Each free roller of a toy car's mecanum wheels needs a carrier between it and the wheel's core. The roller is 16 mm thick, and its axis lies 27 mm from the axle, at 45° to it. Two core plates, 4 mm either side of the wheel's middle plane, offer flat seats at radius 16.2, each with a tab 6 x 2 mm that stands up 2 mm. Two ears hold the roller's pin: they stand 17.5 to 19.5 mm from the roller's middle, with slots 5.4 x 1.9 mm for the carrier. The wheel's side discs begin 18 mm from its middle plane. In the worst case one ear presses toward the axle with 11.5 N. Half the wheels have their rollers at the opposite angle. The need is 280,000 a year, for indoor use.

Between the seats and the roller there are 2.8 mm. Plywood of 2 mm leaves a gap of 0.8 mm, so a loaded roller doesn't rub.

The carrier is a strip along the roller's axis, 8.6 mm wide, with a pad turned by 45° that has two slots for the core's tabs. Its shoulders stop the ears at 17.5 mm, and tongues 5.5 mm wide pass through them. The tongues' round ends stay 0.2 mm off the side discs.

The weakest section is beside a slot, 6.9 mm wide and 14.3 mm from the ear: 11.5 × 14.3 / 4.6 = 36 MPa. So the laser cuts the arms along the face grain. I estimate 18 N at the ear that way, against 7 N on the bias, which would fail; both are to be tested.

Turned over, the same piece serves the opposite angle.

The part in FreeCAD (millimetres):

```python
"""Roller carrier. Its arms lie along x, with the face grain. Turned over, it serves the wheels of the other hand."""

import math
import FreeCAD as App
import Part
from FreeCAD import Vector

PLY = 2
HALF = PLY / 2
PRESS = 0.1  # slots are this much narrower than what is pushed into them
GAUGE = PLY  # the batch of sheet as measured: the slots that grip a sheet follow it, tabs and seats don't
ROLLER_ANGLE = 45
EAR_SPAN = 35
EAR_WIDTH = 8.6
TONGUE_WIDTH, TONGUE_SPAN, CARRIER_PAD, CARRIER_TAB = 5.5, 48, (9.5, 13.5), 6
SPIDER_Z = 4


def sheet(middle):
    """The two faces of a sheet."""
    return middle - HALF, middle + HALF


def grip(middle, width=GAUGE):
    """The two sides of a slot that grips what is pushed into it."""
    return middle - (width - PRESS) / 2, middle + (width - PRESS) / 2


def about(half):
    return -half, half


def tab(xs, ys):
    return Part.makeBox(xs[1] - xs[0], ys[1] - ys[0], PLY, Vector(xs[0], ys[0], -HALF))


def mortise(xs, ys):
    """A closed slot that grips a tab of these sizes all round."""
    return tab(*(grip((a + b) / 2, GAUGE if math.isclose(abs(b - a), PLY) else abs(b - a)) for a, b in (xs, ys)))


def tongue(span, width):
    """A bar along x with round ends."""
    r = width / 2
    x = span / 2 - r
    edges = [
        Part.LineSegment(Vector(-x, -r, -HALF), Vector(x, -r, -HALF)).toShape(),
        Part.Arc(Vector(x, -r, -HALF), Vector(x + r, 0, -HALF), Vector(x, r, -HALF)).toShape(),
        Part.LineSegment(Vector(x, r, -HALF), Vector(-x, r, -HALF)).toShape(),
        Part.Arc(Vector(-x, r, -HALF), Vector(-x - r, 0, -HALF), Vector(-x, -r, -HALF)).toShape(),
    ]
    return Part.Face(Part.Wire(edges)).extrude(Vector(0, 0, PLY))


def turned(shape):
    return shape.rotated(Vector(0, 0, 0), Vector(0, 0, 1), -ROLLER_ANGLE)


carrier = tab(about(EAR_SPAN / 2), about(EAR_WIDTH / 2))
carrier = carrier.fuse(tongue(TONGUE_SPAN, TONGUE_WIDTH))
carrier = carrier.fuse(turned(tab(about(CARRIER_PAD[0] / 2), about(CARRIER_PAD[1] / 2)))).removeSplitter()
for z in about(SPIDER_Z):
    carrier = carrier.cut(turned(mortise(about(CARRIER_TAB / 2), sheet(z))))

result = carrier.removeSplitter()
Part.show(result)
```
